The left side brush of our robot vacuum is driven through a small gearbox. This part closes it, carries the motor and guides the shaft's top. Datum: the shaft's axis, at the gear case's rim.

- Case lobes: radius 12.6 at the shaft; 11.6 at two 2 mm pins, 10.0 inward, 8.4 rearward and 21.2 inward, 4.3 rearward; 15.4 at the motor, 19.2 inward, 7.6 forward.
- Gears on the pins end at -5.2 and -2.4.
- Shaft: 3 mm steel above a shoulder at -5.6; retaining clip at 1.9.
- Chassis posts, level with the rim, bored 1.75: 38.5 inward, 4 forward; 2 inward, 19 forward; 7 outward, 15 rearward.
- Motor, above, shaft down: boss 6.2; M2.5 threads 3 deep, 22 apart, on a line turned 55° from outward toward the rear.

About 140 rpm; peak 0.15 N m, or 15 N at the shaft's gear. 60,000 a year.

The steel shaft can run straight in this part if the plastic is right, which saves a bush. So I mould it in acetal. The bearing is a 3.1 mm bore, 7.2 mm long, in a boss that reaches down to just above the shaft's shoulder. Even with all 15 N on it, the pressure is 15 / (3 x 7.2) = 0.7 MPa.

The plate is 1.8 mm thick, so the shaft's clip runs just above it. Shallow seats leave 1.5 mm under the motor screws' heads; with screws 4 mm long, 2.5 mm goes into the motor, short of its limit.

One gear pin locates the cover by a hole. The other stands in a slot 0.4 mm longer, so small pitch errors do no harm. Posts round the pins stop 0.15 mm above the gears.

Three ears, 6.4 mm wide, reach out to the chassis posts. Their screws also clamp the case.

The part in CadQuery (millimetres):

```python
"""Left brush cover. The origin lies on the shaft's axis, 57.6 below the gear case's rim; x points outward, y to the rear and z up."""

from math import atan2, cos, degrees, dist, radians, sin, tan
import cadquery as cq

DRAFT = 0.6
BIG, SMALL = 2.9, 2.2  # thread-forming screws
CLEAR = {BIG: 3.2, SMALL: 2.4}
MOTOR_SEAT = 1.5
SIDES = (1, -1)  # the two ways along a line
FINE = 0.5
PINION = 12
GEAR = 36
BRUSH_GEAR = 40
STEP = FINE * (PINION + GEAR) / 2
PIN_SEAT = 2.04
PIN_SLOT = 0.4
JOURNAL_D = 3
BRUSH_COVER_Z = 57.6
BRUSH_MOTOR_Z = 59.4
BRUSH_TRAIN = (140, 200, 280)  # directions from shaft to gear to gear to motor
BRUSH_MOTOR_TURN = 55  # the line of the motor's screws, from +x toward +y
BRUSH_EARS = [(-38.5, -4), (-2, -19), (7, 15)]
BRUSH_PLANES = (52.4, 55.2)
BRUSH_SHAFT_STEPS = (37, 41.5, 46.9, 52, 61.2)


def toward(start, length, angle):
    return start[0] + length * cos(radians(angle)), start[1] + length * sin(radians(angle))


def peg(at, z0, z1, d, angle=DRAFT):
    """A round post of diameter d at z0, which narrows down toward z1."""
    height = z0 - z1
    end = d / 2 - height * tan(radians(angle))
    return cq.Workplane(obj=cq.Solid.makeCone(d / 2, end, height, cq.Vector(*at, z0), cq.Vector(0, 0, -1)))


BRUSH_GEARS = [toward((0, 0), FINE * (PINION + BRUSH_GEAR) / 2, BRUSH_TRAIN[0])]
BRUSH_GEARS.append(toward(BRUSH_GEARS[0], STEP, BRUSH_TRAIN[1]))
BRUSH_MOTOR = toward(BRUSH_GEARS[1], STEP, BRUSH_TRAIN[2])
BRUSH_LOBES = [((0, 0), 12.6), (BRUSH_GEARS[0], 11.6), (BRUSH_GEARS[1], 11.6), (BRUSH_MOTOR, 15.4)]
BRUSH_MOTOR_SCREWS = [toward(BRUSH_MOTOR, side * 11, BRUSH_MOTOR_TURN) for side in SIDES]


def make_brush_cover():
    base = cq.Workplane("XY", origin=(0, 0, BRUSH_COVER_Z))
    thickness = BRUSH_MOTOR_Z - BRUSH_COVER_Z

    cover = cq.Workplane("XY")
    for at, r in BRUSH_LOBES:
        cover = cover.union(base.pushPoints([at]).circle(r).extrude(thickness))
    for ear, lobe in zip(BRUSH_EARS, (BRUSH_MOTOR, (0, 0), (0, 0))):
        middle = ((ear[0] + lobe[0]) / 2, (ear[1] + lobe[1]) / 2)
        angle = degrees(atan2(ear[1] - lobe[1], ear[0] - lobe[0]))
        cover = cover.union(base.pushPoints([middle]).slot2D(dist(ear, lobe) + 6.4, 6.4, angle).extrude(thickness))

    cover = cover.union(peg((0, 0), BRUSH_COVER_Z + 1, BRUSH_SHAFT_STEPS[3] + 0.2, 6.2))
    for at, z in zip(BRUSH_GEARS, BRUSH_PLANES):
        cover = cover.union(peg(at, BRUSH_COVER_Z + 1, z + 0.15, 4.3))

    holes = (
        cq.Workplane("XY", origin=(0, 0, 50))
        .pushPoints([(0, 0)]).circle((JOURNAL_D + 0.1) / 2)
        .pushPoints([BRUSH_MOTOR]).circle(6.3 / 2)
        .pushPoints([BRUSH_GEARS[1]]).circle(PIN_SEAT / 2)
        .pushPoints([BRUSH_GEARS[0]]).slot2D(PIN_SEAT + PIN_SLOT, PIN_SEAT, BRUSH_TRAIN[1])
        .pushPoints(BRUSH_MOTOR_SCREWS).circle(2.8 / 2)
        .pushPoints(BRUSH_EARS).circle(CLEAR[SMALL] / 2)
        .extrude(10)
    )
    # the motor's screws are spot-faced on the side away from the motor
    spot_faces = (
        cq.Workplane("XY", origin=(0, 0, BRUSH_MOTOR_Z - MOTOR_SEAT))
        .pushPoints(BRUSH_MOTOR_SCREWS)
        .circle(5.2 / 2)
        .extrude(BRUSH_COVER_Z - 0.1 - (BRUSH_MOTOR_Z - MOTOR_SEAT))
    )
    return cover.cut(holes).cut(spot_faces)


result = make_brush_cover()
```
